Second gear in a toy robot's drive. It takes the motion round a right angle from the motor and passes it on to a spur gear.

- Turns on a fixed 2 mm steel pin, between case walls 17.6 mm apart. Call the inner wall's face x = 0.
- Driven by a 10-tooth pinion, module 0.5, 6.2 mm over its tips. The pinion's axis crosses the pin's at a right angle at x = 3.8. Its teeth lie 5.5 to 10.5 mm from the pin, and a 3.8 mm nose reaches in to 2.8 mm.
- Reduction here: 3:1.
- Drives a 40-tooth spur gear, module 0.5, 20°, profile shift −0.3, 12.5 mm away, at x = 9.2 to 12.2. Reduction there: 4:1.
- Up to 3,700 rpm, and 7.5 mN m at stall. Greased, indoors.
- 200,000 a year.

Crown teeth lose contact quickly if the gear moves along its pin or tilts, so the shape is built round those two errors.

Hubs reach from the gear towards both case walls and leave only 0.08 mm of play at each end. The bore is 2.12 mm and runs straight for 11.7 mm. Its 0.12 mm of clearance then lets the teeth, at 8.5 mm radius, move by about 0.09 mm.

Thirty teeth stand 1.25 mm high on a disc 17.2 mm across and 1.2 thick, between 7.2 and 8.5 mm radius. Behind the disc is a 10-tooth spur pinion, 4.3 mm long with +0.3 shift, which covers the next gear's full width. The inner hub, 4.6 mm across, clears the motor pinion's nose by 0.5 mm.

It is moulded in acetal, which runs well on a steel pin. The gate sits in a notch 0.6 mm deep in the outer end, so its stub cannot use up the end play.

CAD program (FreeCAD, mm):

```python
"""Crown gear. Its z runs along the pin, with the inner case wall's face at z = 7, so the brief's x is z - 7."""

import math
import FreeCAD as App
import Part
from FreeCAD import Vector

DRAFT = 1.0
FINE_DRAFT = 0.6
MODULE, SHIFT, BACKLASH, PRESSURE_ANGLE = 0.5, 0.3, 0.05, 20
PINION_TEETH = 10
CROWN_TEETH = 30
MOTOR_X = 10.8
CROWN_ROOT, CROWN_TIP, CROWN_DISC, CROWN_PLAY = MOTOR_X + 3.4, MOTOR_X + 2.15, 1.2, 0.08  # with all play taken up, the contact ratio is 1.2
CROWN_SECTIONS = [(7.2, 0.9, 0.36), (8.5, 1.65, 0.24)]  # radius, thickness at the root, thickness at the tip
MIDDLE_WHEEL = (16.2, 19.2)
BAY_X = (7, 24.6)
GEAR_HUBS = (4.6, 4)
GEAR_BORE = 2.12
PIN_L = 20
SLEEVE_D = 6
GATE_POCKET_W, GATE_SUNK = 1.5, 0.6  # a gear's gate lies so far under its end face
Z = Vector(0, 0, 1)


def slope(degrees):
    return math.tan(math.radians(degrees))


def polar(radius, degrees):
    return Vector(radius * math.cos(math.radians(degrees)), radius * math.sin(math.radians(degrees)), 0)


def both_sides(half):
    """A closed outline from its right half."""
    return [*half, *((-u, v) for u, v in reversed(half) if u)]


def post(z, way, d, length, draft=FINE_DRAFT):
    """A boss or a hole, d across at its start, that widens by the draft along its way."""
    at = Vector(0, 0, z)
    if draft:
        return Part.makeCone(d / 2, d / 2 + length * slope(draft), length, at, way)
    return Part.makeCylinder(d / 2, length, at, way)


def rib(z, at, size, length, draft=FINE_DRAFT):
    """A rib or a notch with that size at z, that widens by the draft along its length."""
    grow = 2 * length * slope(draft)
    ends = []
    for h, g in ((0, 0), (length, grow)):
        u, v = (size[0] + g) / 2, (size[1] + g) / 2
        corners = [(-u, -v), (u, -v), (u, v), (-u, v), (-u, -v)]
        ends.append(Part.makePolygon([Vector(at[0] + x, at[1] + y, z + h) for x, y in corners]))
    return Part.makeLoft(ends, True, True)


def involute(z, teeth):
    """A pinion with a gap on its x axis."""
    angle = math.radians(PRESSURE_ANGLE)
    base, root, tip = MODULE * teeth / 2 * math.cos(angle), MODULE * (teeth / 2 - 1.25 + SHIFT), MODULE * (teeth / 2 + 1 + SHIFT)

    def roll(a):
        return math.tan(a) - a

    def half(r):
        return math.degrees((math.pi / 2 + 2 * SHIFT * math.tan(angle) - BACKLASH / MODULE) / teeth + roll(angle) - roll(math.acos(min(base / r, 1))))

    radii = [base, (base + tip) / 2, tip]
    edges = []
    for k in range(teeth):
        at = (180 + 360 * k) / teeth
        rise = [polar(r, at - half(r)) for r in radii]
        fall = [polar(r, at + half(r)) for r in reversed(radii)]
        feet = [polar(root, at - half(root)), polar(root, at + half(root)), polar(root, at + 360 / teeth - half(root))]
        edges += [
            Part.LineSegment(feet[0], rise[0]).toShape(),
            Part.Arc(*rise).toShape(),
            Part.LineSegment(rise[-1], fall[0]).toShape(),
            Part.Arc(*fall).toShape(),
            Part.LineSegment(fall[-1], feet[1]).toShape(),
            Part.LineSegment(feet[1], feet[2]).toShape(),
        ]
    return Part.Face(Part.Wire(edges)).translated(Vector(0, 0, z))


def teeth_between(start, end, teeth):
    return involute(start, teeth).extrude(Vector(0, 0, end - start))


def gear_hub(gear, start, end, land, play):
    """Spacers reach from start and end to the walls of the bay; the bore runs on its pin from land to end, and has draft beyond."""
    spacers = [
        post(start, -Z, GEAR_HUBS[0], start - BAY_X[0] - play, -DRAFT),
        post(end, Z, GEAR_HUBS[1], BAY_X[1] - play - end, -DRAFT),
    ]
    gear = gear.multiFuse(spacers).removeSplitter()
    for bore in (post(land, Z, GEAR_BORE, end - land, 0), post(land, -Z, GEAR_BORE, PIN_L), post(end, Z, GEAR_BORE, PIN_L)):
        gear = gear.cut(bore)
    return gear


def gate_pocket(gear, end):
    """A notch through the wall at a gear's outer end, which keeps the gate's vestige off the face beside it."""
    return gear.cut(rib(end - GATE_SUNK, (0, SLEEVE_D / 2), (GATE_POCKET_W, SLEEVE_D), GATE_SUNK))


sections = []
for r, root, tip in CROWN_SECTIONS:
    points = [Vector(r, u, v) for u, v in both_sides([(tip / 2, CROWN_TIP), (root / 2, CROWN_ROOT), (root / 2, CROWN_ROOT + 0.2)])]
    sections.append(Part.makePolygon(points + points[:1]))
tooth = Part.makeLoft(sections, True, True)

gear = post(CROWN_ROOT, Z, 2 * CROWN_SECTIONS[1][0] + 0.2, CROWN_DISC, 0)
gear = gear.multiFuse([tooth.rotated(Vector(0, 0, 0), Z, 360 * k / CROWN_TEETH) for k in range(CROWN_TEETH)])
gear = gear.fuse(teeth_between(CROWN_ROOT + CROWN_DISC, MIDDLE_WHEEL[1] + 0.5, PINION_TEETH))
gear = gear_hub(gear, CROWN_ROOT, MIDDLE_WHEEL[1] + 0.5, BAY_X[0] + 1, CROWN_PLAY)
gear = gate_pocket(gear, BAY_X[1] - CROWN_PLAY)

result = gear.removeSplitter()
Part.show(result)
```
